Two of a drone's four rotors turn clockwise seen from above, with two of these blades each: 80,000 a year.

The blade swings on an upright sleeve, 6 mm outside, whose axis is 17 mm from the shaft. It lies between two plates 8 mm apart, with a 0.5 mm washer above and below. It folds by hand and spreads by itself when spinning. Neighbouring shafts are 583 mm apart at the closest, and the rotors lie in one plane.

In hover at 3,000 rpm each blade lifts 11 N in a downwash of 6.4 m/s; at the peak it lifts 24 N. Size it for 5,000 rpm. It flies in rain, from -20 to 50 °C.

The blade reaches 266.5 mm from the shaft, which leaves 50 mm between neighbouring tips. Its twist follows a pitch of 254 mm a turn. At 200 mm radius that sets it at 11.4°; the downwash takes 5.8°, and 5.6° is left to lift with. The chord is widest, 47 mm, at 93 mm from the shaft and tapers to 9 mm at the tip, while the thickness falls to 1.5 mm.

Glass-filled nylon is moulded from the root end, so that the fibres lie along the blade, where the pull is. The blade weighs about 28 g with its centre at 0.12 m, so at 5,000 rpm it pulls 0.028 x 0.12 x 524² = 920 N. The root is a disc, 15 mm across and 7 mm thick, with a 6.2 mm bore. The narrow neck just outside it has about 43 mm² and sees 21 MPa. Lift adds bending there, which needs a spin test.

The part in CadQuery (millimetres):

```python
"""Propeller blade CW. The origin is on the sleeve's axis, 17 mm from the shaft and midway between the plates; x runs out along the blade, z up.
Rows of BLADE: distance from the sleeve's axis, chord, thickness, share of the full pitch angle."""

import math
import cadquery as cq

PIVOT_R = 17
SLEEVE_D = 6
BLADE_ROOT_D = 15
BLADE_ROOT_T = 7
PROP_D = 533
PROP_PITCH = 254
BLADE = [(4, 11.5, 4.4, 0), (14, 16, 4.4, 0.1), (29, 28, 4.2, 0.42), (50, 42, 4, 0.8), (76, 47, 3.8, 1), (110, 44, 3.5, 1), (150, 37, 3, 1),
         (188, 30, 2.5, 1), (218, 23, 2.1, 1), (238, 16, 1.8, 1), (PROP_D / 2 - PIVOT_R, 9, 1.5, 1)]


def blade_spot(station, along, across):
    """A point of a blade's section: along the chord from the leading edge (0 to 1), and across it in mm."""
    x, chord, _, share = station
    angle = share * math.atan(PROP_PITCH / (2 * math.pi * (x + PIVOT_R)))
    ahead = (0.5 - 0.08 * share - along) * chord
    return cq.Vector(x, ahead * math.cos(angle) - across * math.sin(angle), ahead * math.sin(angle) + across * math.cos(angle))


def make_ccw_blade():
    turns = [math.pi / 2 + k * math.pi / 8 for k in range(16)]
    sections = []
    for station in BLADE:
        thick, camber = station[2], 0.25 * station[3]
        spots = [blade_spot(station, (1 - math.cos(t)) / 2, thick * math.sin(t) * (0.48 + 0.07 * math.cos(t) + camber * math.sin(t))) for t in turns]
        sections.append(cq.Wire.assembleEdges([cq.Edge.makeSpline(spots, periodic=True, parameters=list(range(17)))]))
    root = (
        cq.Workplane("XZ")
        .polyline([
            (0, -BLADE_ROOT_T / 2),
            (-BLADE_ROOT_D / 2 + 0.1, -BLADE_ROOT_T / 2),
            (-BLADE_ROOT_D / 2, 0.2),
            (-BLADE_ROOT_D / 2 + 0.1, BLADE_ROOT_T / 2),
            (0, BLADE_ROOT_T / 2),
        ])
        .close()
        .revolve(360, (0, 0), (0, 1))
    )
    bore = cq.Workplane("XY").workplane(offset=-5).circle((SLEEVE_D + 0.2) / 2).extrude(10)
    return cq.Workplane(obj=cq.Solid.makeLoft(sections)).union(root).cut(bore)


result = make_ccw_blade().mirror("XZ")
```
